- Forms the side walls of a flat suction chamber in a robot's vacuum gripper, between a lid and a floor plate.
- Datum: the chamber's centre.
- Floor plate: 232 × 430 mm, 8 mm thick, tapped M5. Lid: 5 mm. A gasket of 1.5 mm lies on each side of the part.
- Suction holes in the floor spread over 152 × 320 mm.
- Hose port in the lid: 46 mm bore, 176 mm from the centre toward one end. Its foot on the lid is 82 mm across.
- M8 screw heads, 13 mm across and 8 high, hang from the lid at (±93, ±88).
- Four M5 screw heads, 8.5 mm across and 5 high, hang from the lid round the port: 28 mm to each side of the centre line, 157 and 195 mm from the centre toward the port's end.
- Suction: up to 15 m³/h at 0.3 bar below atmosphere. The gripper carries boxes of 35 kg.
- Weight counts against the payload.
- 300 a year.

Air has to reach the port from every suction hole, so the chamber's height comes first. The frame is 15 mm high. The port lies close to an end wall, so air comes mainly from the other side. That half of its edge opens π × 23 × 15 = 1,080 mm², and 15 m³/h passes it at only about 4 m/s. The height also clears the 8 mm screw heads.

The frame is cut by laser from 6061-T6 plate in one piece. Bars joined at the corners would be cheaper in metal, but would add four places to leak.

The walls are 14 mm wide, which leaves 4 mm on each side of a 5.5 mm screw hole for the gasket to seal on. The opening is 204 by 402 mm and takes in the port and the screw heads.

Twenty-two M5 screws pass through, 52 mm apart on the long sides. The middle of each short side has none, since the port's foot covers that place at one end.

The model, in build123d:

```python
"""Chamber frame."""

import math
from dataclasses import dataclass
from types import SimpleNamespace as Sizes
from build123d import *

LOWER_ARM = 870
LEVER_L = 160
LEVER_W = 34
LEVER_T = 35
LEVER_NECK, LEVER_HEAD, LEVER_BLEND, LEVER_CORNER = 140, 66, 24, 5  # the lever's flared head stays in the striker's way, even with a bumper crushed
PIVOT_D = 25
ZERO_PIN = 8
SHOULDER_ZERO = (8, 194)
ELBOW_ZERO_R = 140
STOCK = 3
LEAD = 0.5  # lead-in chamfer
DRILL_POINT = 140
PITCH = {3: 0.5, 4: 0.7, 5: 0.8, 6: 1, 8: 1.25, 10: 1.5, 12: 1.75, 14: 2, 16: 2, 20: 2.5}
CLEAR = {3: 3.4, 4: 4.5, 5: 5.5, 6: 6.6, 8: 9, 10: 11, 12: 13.5, 14: 15.5, 20: 22}
KEY_GRIP = 0.02  # a shaft's keyway is P9, and grips its key
PEDESTAL_H = 600
TOP_W, TOP_T, TOP_CORNER = 530, 22, 24
FOOT_W, PLATE_T, ANCHOR_PITCH = 760, 20, 660  # foot plate and anchor holes
WALL_TOP, WALL_T, WALL_LEAN = 440, 10, 5.5
BOX_W = 280
BOX_H = 140
BOX_WINDOW = (232, 92)
PANEL_T, HATCH_T, COVER_T, GASKET_T = 4, 6, 2, 1.5
TURRET_D = 450
TURRET_DECK = 340
SHOULDER_SEAT = -28
ARM_HOLE_D = 62
ARM_HOLES = [(317, -120, 22), (609, -144, 18)]
ARM_PAD_Y, ARM_PADS = -270, (345, 625)  # harness pads on the far side
ARM_HOLDER = (672, -208, 116)
ARM_BOSSES = {"shoulder": (212, -103, 72), "elbow": (LOWER_ARM - ELBOW_ZERO_R, -130, 30)}  # x, y and width of the bosses of the zero holes
HUB_PILOT, HUB_DISH, HUB_FLOOR = 4, 6, (26, 22)  # at the shoulder, at the elbow
ELBOW_SEAT = -32
CENTRE_SUN = (2, 60)
SHOULDER_PINION, ELBOW_PINION = (1.5, 18), (1, 17)
SWIVEL_RV = Sizes(d=340, flange=36, body=296, back=18, front=76, out=260, high=86, pcd=318, n=16, screw=12, bore=82, out_screw=14, crank=(2, 40), sun=CENTRE_SUN, ratio=35)
SHOULDER_RV = Sizes(d=325, flange=34, body=284, back=20, front=62, out=250, high=72, pcd=304, n=16, screw=12, bore=56, out_screw=12, crank=(1.5, 63), sun=SHOULDER_PINION, ratio=141)
ELBOW_RV = Sizes(d=221, flange=26, body=186, back=16, front=44, out=168, high=54, pcd=204, n=12, screw=10, bore=38, out_screw=8, crank=(1, 68), sun=ELBOW_PINION, ratio=161)
BEND_RV = Sizes(d=164, flange=22, body=130, back=6, front=36, out=104, high=40, pcd=148, n=12, screw=6, bore=46, out_screw=6, spigot=64, shaft=20, key=6, ratio=79)
TWIST_RV = Sizes(d=130, flange=28, body=104, back=8, front=34, out=94, high=39, pcd=117, n=12, screw=6, bore=30, out_screw=6, spigot=50, shaft=14, key=5, ratio=59)
BATTERY_HOLES = [(-25, -17), (25, -17)]
STRAP_W = 40
GUIDE_R = 470
GUIDE_X = 55
GUIDE_T = 10
GUIDE_SPOKES = (0, 72)
SPACER_T, SHELF_T, SHELF_HOLDER = 3, 10, (92, -30)
POST_PITCH = (186, 176)
LID, LID_T, CHAMBER, CHAMBER_H, FLOOR_T, PAD, PAD_T = (270, 440), 5, (232, 430), 15, 8, (232, 400), 20
RISER_Y = -176
RISER_D = 82
RISER_BORE = 46
X, Y, Z = Vector(1, 0, 0), Vector(0, 1, 0), Vector(0, 0, 1)


def facing(way, at=(0, 0, 0), x_dir=None):
    return Plane(origin=at, x_dir=x_dir or (Y if abs(way.X) > 0.9 else X), z_dir=way)


def polar(radius, angle):
    return radius * math.cos(math.radians(angle)), radius * math.sin(math.radians(angle))


def on(plane, points, z=0):
    return [plane.from_local_coords((x, y, z)) for x, y in points]


def bolt_circle(pcd, count, start=None):
    return [polar(pcd / 2, (180 / count if start is None else start) + k * 360 / count) for k in range(count)]


def corners(width, depth, x=0, y=0):
    return [(x + i * width / 2, y + j * depth / 2) for i, j in ((-1, -1), (1, -1), (1, 1), (-1, 1))]


def blunt(points, radius):
    return [(x, y, radius) for x, y in points]


def outline(points):
    """A polygon; a third number rounds that corner."""
    with BuildSketch() as sketch:
        with BuildLine():
            Polyline(*[p[:2] for p in points], close=True)
        make_face()
        for x, y, radius in (p for p in points if len(p) == 3):
            fillet(sketch.vertices().sort_by_distance((x, y, 0))[0], radius)
    return sketch.sketch


def disc(d, x=0, y=0):
    with BuildSketch() as sketch:
        with Locations((x, y)):
            Circle(d / 2)
    return sketch.sketch


def revolved(points, plane=Plane.XY):
    """A half section of (radius, z) turned about the plane's normal."""
    with BuildPart() as part:
        with BuildSketch(Plane(plane.origin, plane.x_dir, -plane.y_dir)):
            add(outline(points))
        revolve(axis=Axis(plane.origin, plane.z_dir))
    return part.part


def rod(d, z0, z1, plane=Plane.XY):
    return revolved([(0, z0), (d / 2, z0), (d / 2, z1), (0, z1)], plane)


def slab(sketch, z0, z1, plane=Plane.XY):
    with BuildPart() as part:
        with BuildSketch(plane.offset(z0)):
            add(sketch)
        extrude(amount=z1 - z0)
    return part.part


@dataclass
class Cut:
    kind: str  # face, seat, pocket, groove, drill, ream, tap or keyway
    at: list  # points on the finished face
    way: Vector  # out of the metal
    d: float
    depth: float = 0
    over: float = 0  # metal above the face that goes too
    length: float = 0  # of an oblong face or a keyway
    island: float = 0  # a spigot that a face leaves standing
    rise: float = 0  # that spigot's height
    bore: float = 0  # in which a groove lies
    bevel: float = 0  # round a pocket's mouth
    pitch: float = 0
    jig: bool = False  # in a jig the drill has a point of 118 degrees, and the reamer goes down to it

    def __post_init__(self):
        self.at = [Vector(p) for p in (self.at if isinstance(self.at, list) else [self.at])]
        if self.kind == "tap":
            self.pitch = self.pitch or PITCH[self.d]

    @property
    def drill(self):
        """Diameter and full depth of the drilled hole."""
        return {"tap": (round(self.d - self.pitch + 0.01, 1), self.depth + 2 * self.pitch), "ream": (self.d - 0.2, self.depth + 1)}.get(self.kind, (self.d, self.depth))

    @property
    def slot(self):
        return self.d - KEY_GRIP

    def room(self):
        r = self.d / 2
        if self.kind == "keyway":
            with BuildSketch() as slot:
                SlotOverall(self.length, self.slot, rotation=90)
            return slab(slot.sketch, -self.depth, 1)
        if self.kind == "face" and self.length:
            return slab(outline(corners(self.length, self.d)), 0, self.over)
        if self.kind == "face":
            edge = self.island / 2
            middle = [(0, self.rise), (edge - LEAD, self.rise), (edge, self.rise - LEAD), (edge, 0)] if edge else [(0, 0)]
            return revolved([*middle, (r, 0), (r, self.over), (0, self.over)])
        if self.kind == "seat":
            return revolved([(0, -self.depth), (r, -self.depth), (r, -LEAD), (r + LEAD, 0), (0, 0)])
        if self.bevel:
            return revolved([(0, -self.depth), (r, -self.depth), (r, -self.bevel), (r + self.bevel + self.over, self.over), (0, self.over)])
        if self.kind in ("pocket", "groove"):
            return rod(self.d, -self.depth, self.over)
        core, deep = self.drill
        tip, end = (118, deep) if self.jig else (DRILL_POINT, self.depth)
        step = [(core / 2, -end)] * (end < deep) + [(r, -end)] * (core < self.d)
        return revolved([(0, -deep - core / 2 / math.tan(math.radians(tip / 2))), (core / 2, -deep), *step, (r, self.over), (0, self.over)])


def machine(cuts):
    """Takes the features from the piece that is being built."""
    for cut in cuts.values():
        room = cut.room()
        with Locations(*[facing(cut.way, p).location for p in cut.at]):
            add(room, mode=Mode.SUBTRACT)


def faced(at, way, d, over=12, **more):
    return Cut("face", at, way, d, over=over, **more)


def zero_hole(at, way, jig=True):
    return Cut("ream", at, way, ZERO_PIN, 7, over=1, jig=jig)


def output_holes(unit):
    """The screws of a reducer's output; a solid carrier has them in three groups between its cranks."""
    if unit is SHOULDER_RV or unit is ELBOW_RV:
        outer, inner = (108, 82) if unit is SHOULDER_RV else (72, 55)
        return [polar(r, group + a) for group in (60, 180, 300) for r, a in ((outer, -18), (outer, 0), (outer, 18), (inner, 9), (inner, -9))]
    if unit is BEND_RV or unit is TWIST_RV:
        radius, angles = (43, (45, 75, 105, 135)) if unit is BEND_RV else (38, (50, 70, 110, 130))
        return [polar(radius, half + a) for half in (0, 180) for a in angles]
    return bolt_circle(215, 12) if unit is SWIVEL_RV else bolt_circle(104, 10)


BASE_BOLTS = corners(385, 320) + corners(230, 400)
BASE_DOWELS = [(195, -115), (195, 115)]
PANEL_SCREWS = corners(250, 114) + [(14, -57), (14, 57)]
PLATE_SCREWS = [(-58, 0), (58, 0)]
GUIDE_SCREWS = [polar(188, a) for a in (58, 70, 82)]
SIDE_TAB, SIDE_TAB_SCREWS = Plane((*polar(TURRET_D / 2, 70), 300), (*polar(1, 160), 0), (*polar(1, 70), 0)), [(0, -14), (0, 10)]
LUG_FACE, LUG_SCREWS = facing(X, (264, 0, 306)), [(-14, 0), (14, 0)]
ARM_HUBS = {"shoulder": (facing(Y, (0, SHOULDER_SEAT - SHOULDER_RV.high, 0)), SHOULDER_RV, HUB_FLOOR[0], 141),
            "elbow": (facing(Y, (LOWER_ARM, ELBOW_SEAT - ELBOW_RV.high, 0)), ELBOW_RV, HUB_FLOOR[1], 108)}  # carrier's face, reducer, floor, outer radius
ARM_CLIPS = [(ARM_PADS[0] - 10, ARM_PAD_Y, 20), (ARM_PADS[1] + 10, ARM_PAD_Y, 20)]
DUCT_SCREWS = [(x, ARM_PAD_Y, z) for x in (ARM_PADS[0] + 10, ARM_PADS[1] - 10) for z in (-47, 47)]
ARM_CUTS = {"core holes": Cut("pocket", ARM_HOLES, Y, ARM_HOLE_D, 28, over=4.5, bevel=4),
            **{end + " zero boss": faced((x, y, 0), Y, d + 22, 6) for end, (x, y, d) in ARM_BOSSES.items()},
            "shoulder zero": Cut("ream", (SHOULDER_ZERO[1], ARM_BOSSES["shoulder"][1], -SHOULDER_ZERO[0]), Y, 12, 12, jig=True),
            "elbow zero": zero_hole((*ARM_BOSSES["elbow"][:2], 0), Y)}
for end, (hub, unit, floor, radius) in ARM_HUBS.items():
    ARM_CUTS |= {end + " hub face": faced(hub.offset(HUB_PILOT).origin, Y, 2 * radius + 8),
                 end + " pilot": Cut("seat", hub.offset(HUB_PILOT).origin, Y, unit.out, HUB_PILOT),
                 end + " pinion room": Cut("pocket", hub.origin, Y, 40, 11),
                 end + " screws": Cut("drill", on(hub, output_holes(unit)), Y, CLEAR[unit.out_screw], floor + 1),
                 end + " screw floor": faced(hub.offset(-floor).origin, -Y, unit.out - 8, 5),
                 end + " grease": Cut("tap", on(hub, [polar(32, 120), polar(32, 240)], HUB_DISH - floor), -Y, 6, floor + 7)}
ARM_CUTS |= {"harness pads": faced([(x, ARM_PAD_Y, 0) for x in ARM_PADS], -Y, 130, length=60),
             "clips": Cut("tap", ARM_CLIPS, -Y, 6, 12),
             "duct screws": Cut("tap", DUCT_SCREWS, -Y, 5, 10),
             "holder boss": faced(ARM_HOLDER, Z, 60, 6),
             "holder screw": Cut("tap", ARM_HOLDER, Z, 10, 18)}
SHELF_SCREWS = corners(28, 104, 158)


def flat(rim, thick, holes=(), windows=(), cuts=None):
    return Sizes(rim=rim, thick=thick, holes=holes, windows=windows, cuts=cuts or {})


def tapped(points, d, thick):
    return Cut("tap", on(Plane.XY, points, thick), Z, d, thick + 2 * PITCH[d])


def flat_face(piece):
    with BuildSketch() as sketch:
        add(outline(piece.rim) if isinstance(piece.rim, list) else piece.rim())
        for d, places in piece.holes:
            with Locations(*places):
                Circle(d / 2, mode=Mode.SUBTRACT)
        for window in piece.windows:
            add(outline(window), mode=Mode.SUBTRACT)
    return sketch.sketch


def guide_frame_rim():
    inner, outer = 238, 274
    with BuildSketch() as sketch:
        Circle(outer)
        Circle(inner, mode=Mode.SUBTRACT)
        add(outline([(0, 0), polar(600, -6), polar(600, 42), polar(600, 88)]), mode=Mode.INTERSECT)
        add(outline([polar(174, 53), polar(250, 53), polar(262, 70), polar(250, 87), polar(174, 87), polar(174, 70)]))
        for angle in GUIDE_SPOKES:
            start = 250 - polar(GUIDE_X, angle)[0]
            with Locations(Pos(GUIDE_X, 0) * Rot(0, 0, angle) * Pos(start, 0)):
                Rectangle(GUIDE_R + 8 - start, STRAP_W, align=(Align.MIN, Align.CENTER))
    return sketch.sketch


def pedestal_top_rim():
    with BuildSketch() as sketch:
        Rectangle(TOP_W, TOP_W)
        chamfer(sketch.vertices(), TOP_CORNER)
    return sketch.sketch


def stop_lever_rim():
    half = [(0, LEVER_W / 2), (LEVER_NECK, LEVER_W / 2, LEVER_BLEND), (LEVER_L, LEVER_HEAD / 2, LEVER_CORNER)]
    with BuildSketch() as sketch:
        add(outline([(x, -y, *radius) for x, y, *radius in half] + half[::-1]))
        Circle(30)
        fillet(sketch.vertices().filter_by_position(Axis.X, 20, 29), 12)
    return sketch.sketch


WALL_RISE = PEDESTAL_H - PLATE_T - TOP_T
WALL_H = (WALL_RISE - polar(WALL_T, WALL_LEAN)[1]) / polar(1, WALL_LEAN)[0]
WALL_SPREAD = polar(WALL_H, WALL_LEAN)[1]
WALL_IN = WALL_TOP / 2 - WALL_T  # each wall butts on the inside of the next
MAIN_SOCKETS, MAIN_SOCKET_SCREWS = [(-90, 0), (-20, 0)], (32, 103)
USER_SOCKET, AIR_PORT, BUS_PORT, BATTERY_AT = (33, -20), (33, 26), (88, 40), (88, -15)
BUS_SCREWS, BATTERY_SCREWS = [(-15, 0), (15, 0)], corners(44, 74)
BOX_AT, IO_BOX = (-155, -14), (200, 90, 40)
IO_SCREWS = corners(IO_BOX[0] + 16, 60)
TAB_TOP = TURRET_DECK - LUG_FACE.origin.Z
SHELF_CLIPS, TOOL_CLIP = [(70, 84), (-110, 84)], (110, 50)
LID_SCREWS = [(hand * (CHAMBER[0] / 2 - 7), k * (CHAMBER[1] - 14) / 8) for hand in (-1, 1) for k in range(-4, 5)] + corners(110, CHAMBER[1] - 14)
RISER_SCREWS = corners(56, 38)
SUCTION_HOLES = [(38 * i, 40 * j) for i in range(-2, 3) for j in range(-4, 5)]
PAD_CELL = (30, 32)  # 45 of them hold 1,250 N at 0.3 bar, three times the heaviest box
RESTRICTOR, WELL = 1.2, (5, 5)  # an uncovered cell leaks 0.56 m3/h at 0.3 bar, half the pad 12; the well over each keeps the fine hole short
PANEL_RIM = blunt(corners(BOX_W - 10, BOX_H - 6), 5)
HATCH_RIM, HATCH_WINDOW, BUS_RIM = blunt(corners(58, 86), 4), (46, 62), blunt(corners(42, 22), 4)
CHAMBER_ROOM = blunt(corners(CHAMBER[0] - 28, CHAMBER[1] - 28), 6)
FLATS = {
    "Pedestal foot": flat(blunt(corners(FOOT_W, FOOT_W), 30), PLATE_T, [(24, corners(ANCHOR_PITCH, ANCHOR_PITCH)), (420, [(0, 0)])]),
    "Pedestal top": flat(pedestal_top_rim, TOP_T + STOCK, [(120, [(0, 0)])], cuts={
        "mounting face": faced((0, 0, TOP_T), Z, TOP_W + 40, length=TOP_W + 40),
        "bolts": tapped(BASE_BOLTS, 20, TOP_T), "dowels": Cut("ream", on(Plane.XY, BASE_DOWELS, TOP_T), Z, 12, 15, jig=True),
        "trough": tapped([(247, y) for y in (-13, 13)] + corners(26, 2 * 247), 8, TOP_T)}),
    "Pedestal wall": flat([(-WALL_IN - WALL_SPREAD, 0), (WALL_IN + WALL_T + WALL_SPREAD, 0), (WALL_IN + WALL_T, WALL_H), (-WALL_IN, WALL_H)], WALL_T),
    # Gaskets are drawn as cut; their screws squeeze them by a fifth
    "Panel gasket": flat(PANEL_RIM, GASKET_T, [(CLEAR[6], PANEL_SCREWS)], [blunt(corners(*BOX_WINDOW), 10)]),
    "Connector panel": flat(PANEL_RIM, PANEL_T, [(CLEAR[6], PANEL_SCREWS), (25.5, [USER_SOCKET]), (20.5, [AIR_PORT]), (12, [BUS_PORT])],
                            [blunt(corners(35, 82, *at), 2) for at in MAIN_SOCKETS] + [blunt(corners(*HATCH_WINDOW, *BATTERY_AT), 2)],
                            {"screws": tapped([p for at in MAIN_SOCKETS for p in corners(*MAIN_SOCKET_SCREWS, *at)] + [(x + BUS_PORT[0], y + BUS_PORT[1]) for x, y in BUS_SCREWS]
                                              + [(x + BATTERY_AT[0], y + BATTERY_AT[1]) for x, y in BATTERY_SCREWS], 4, PANEL_T)}),
    "Battery cover": flat(HATCH_RIM, HATCH_T, cuts={"screws": Cut("drill", on(Plane.XY, BATTERY_SCREWS, HATCH_T), Z, CLEAR[4], HATCH_T + 1),
                                                    "standoffs": tapped([(y, x) for x, y in BATTERY_HOLES], 3, HATCH_T)}),
    "Battery gasket": flat(HATCH_RIM, GASKET_T, [(CLEAR[4], BATTERY_SCREWS)], [blunt(corners(*HATCH_WINDOW), 2)]),
    "Fieldbus cover": flat(BUS_RIM, COVER_T, [(CLEAR[4], BUS_SCREWS)]),
    "Fieldbus gasket": flat(BUS_RIM, GASKET_T, [(CLEAR[4], BUS_SCREWS)]),
    "Type plate": flat(blunt(corners(136, 44), 4), COVER_T, [(CLEAR[4], PLATE_SCREWS)]),
    "Guide frame": flat(guide_frame_rim, GUIDE_T, cuts={"screws": Cut("drill", on(Plane.XY, GUIDE_SCREWS, GUIDE_T), Z, CLEAR[8], GUIDE_T + 1)}),
    "Guide tab": flat([(-32, -20, 6), (32, -20, 6), (32, TAB_TOP), (-20, TAB_TOP), (-32, 12, 6)], GUIDE_T, cuts={"screws": Cut("drill", on(Plane.XY, LUG_SCREWS, GUIDE_T), Z, CLEAR[8], GUIDE_T + 1)}),
    "Guide side tab": flat([(-28, -28, 6), (28, -28, 6), (28, TURRET_DECK - SIDE_TAB.origin.Z), (-28, TURRET_DECK - SIDE_TAB.origin.Z)], GUIDE_T,
                           cuts={"screws": Cut("drill", on(Plane.XY, SIDE_TAB_SCREWS, GUIDE_T), Z, CLEAR[8], GUIDE_T + 1)}),
    "Stop lever": flat(stop_lever_rim, LEVER_T, cuts={"pivot": Cut("ream", (0, 0, LEVER_T), Z, PIVOT_D, LEVER_T + 1)}),
    "Shelf spacer": flat(blunt(corners(48, 128, 158), 6), SPACER_T, [(CLEAR[8], SHELF_SCREWS)]),  # it holds the shelf clear of the roll motor
    "Elbow shelf": flat(blunt([(-278, -67), (187, -67), (187, 67), (110, 100), (-140, 100), (-278, 44)], 10), SHELF_T, [(CLEAR[8], SHELF_SCREWS)], [blunt(corners(194, 50, *BOX_AT), 12)],
                        {"holder": tapped([SHELF_HOLDER], 10, SHELF_T), "tool clip": tapped([TOOL_CLIP], 6, SHELF_T), "clips": Cut("drill", on(Plane.XY, SHELF_CLIPS, SHELF_T), Z, CLEAR[6], SHELF_T + 1),
                         "box": tapped([(x + BOX_AT[0], y + BOX_AT[1]) for x, y in IO_SCREWS], 5, SHELF_T)}),
    "Chamber lid": flat(blunt(corners(*LID), 8), LID_T, [(CLEAR[5], LID_SCREWS + [(x, y + RISER_Y) for x, y in RISER_SCREWS]), (CLEAR[8], corners(*POST_PITCH)), (RISER_BORE, [(0, RISER_Y)])]),
    "Chamber frame": flat(blunt(corners(*CHAMBER), 8), CHAMBER_H, windows=[CHAMBER_ROOM], cuts={"screws": Cut("drill", on(Plane.XY, LID_SCREWS, CHAMBER_H), Z, CLEAR[5], CHAMBER_H + 1)}),
    "Chamber gasket": flat(blunt(corners(*CHAMBER), 8), GASKET_T, [(CLEAR[5], LID_SCREWS)], [CHAMBER_ROOM]),
    "Riser gasket": flat(lambda: disc(RISER_D), GASKET_T, [(CLEAR[5], RISER_SCREWS), (RISER_BORE, [(0, 0)])]),
    "Restrictor plate": flat(blunt(corners(*CHAMBER), 8), FLOOR_T, cuts={
        "wells": Cut("drill", on(Plane.XY, SUCTION_HOLES, FLOOR_T), Z, *WELL, jig=True),
        "restrictors": Cut("drill", on(Plane.XY, SUCTION_HOLES, FLOOR_T - WELL[1]), Z, RESTRICTOR, FLOOR_T - WELL[1] + 1),
        "screws": tapped(LID_SCREWS, 5, FLOOR_T)}),
    "Foam pad": flat(blunt(corners(*PAD), 8), PAD_T, windows=[blunt(corners(*PAD_CELL, *at), 6) for at in SUCTION_HOLES]),
}


def point(frame, *at):
    return [round(v, 4) for v in (frame * Pos(Vector(*at))).position]


def toward(frame, way):
    return [round(v, 7) for v in (frame * Pos(way)).position - frame.position]


def end(copy, by, frame, at=(0, 0, 0), out=Z, row=Y, **more):
    return {"on": copy, "by": by, "at": point(frame, at), "out": toward(frame, out), "row": toward(frame, row), **more}


piece = FLATS["Chamber frame"]

with BuildPart() as part:
    extrude(flat_face(piece), amount=piece.thick, dir=Z)
    machine(piece.cuts)

result = part.part
```
